- Adapts a cable seal to thinner cords, 26.7 to 32 mm. For thicker cords the electrician takes it out by hand, without tools.
- It sits inside a soft rubber gland with a 38 mm bore. The gland's body is 10 mm long, and a collar at its back carries the bore on for another 1.65 mm. Measured from the gland's front end, a rib stands at 5 mm: 0.7 mm high, 4 mm wide at its root and 2.5 mm at its crest.
- The gland is squeezed inward on to it and must press it evenly on the cord's jacket.
- The cord is pushed in from the back.
- Rain and mud outside, IP67.
- One goes in each plug: 20,000 a year.

Being removable by hand and still staying put during wiring calls for a light snap. A groove round the outside matches the gland's rib, 0.7 mm deep with sloping flanks, so a firm pull frees it.

The bush has to pass the gland's squeeze on to the cord, so it is the same kind of soft rubber, chloroprene of 40 Shore A; a stiff sleeve would hold the pressure off. The outside is 38 mm to fill the gland's bore, and the bore is 31 mm, a wall of 3.5 mm. A 26.7 mm cord passes freely. A cord near 32 mm is tight, and the back end is widened by 2 mm on the diameter over the last 2 mm to lead it in. Length equals the 10 mm of the gland's body. It is compression moulded; the wall is thin enough to strip off the mould's rib.

CAD program (FreeCAD, mm):

```python
"""Gland bush. 40 Shore A. Lines the gland for cords of 26.7 to 32, and is pulled out by hand for thicker ones."""

import FreeCAD as App
import Part
from FreeCAD import Vector

GLAND_L = 10
GLAND_BORE_R = 19
BUSH_BORE_R, BUSH_LEAD = 15.5, 2
RIB_Z, RIB_H, RIB_W = GLAND_L / 2, 0.7, (4, 2.5)  # the gland's sealing rib, which also keeps the bush


def turned(*corners):
    """A solid of revolution about z through corners (r, z)."""
    points = [Vector(r, 0, z) for r, z in corners]
    section = Part.Face(Part.makePolygon(points + points[:1]))
    return section.revolve(Vector(0, 0, 0), Vector(0, 0, 1), 360)


RIB = [(GLAND_BORE_R - k * RIB_H, RIB_Z + side * RIB_W[k] / 2) for side, k in ((1, 0), (1, 1), (-1, 1), (-1, 0))]

bush = turned((BUSH_BORE_R, 0), (GLAND_BORE_R, 0), *reversed(RIB), (GLAND_BORE_R, GLAND_L),
              (BUSH_BORE_R + BUSH_LEAD / 2, GLAND_L), (BUSH_BORE_R, GLAND_L - BUSH_LEAD))

# both rims of the bottom face
result = bush.makeFillet(0.5, [e for e in bush.Edges if e.BoundBox.ZMax < 0.01])
Part.show(result)
```
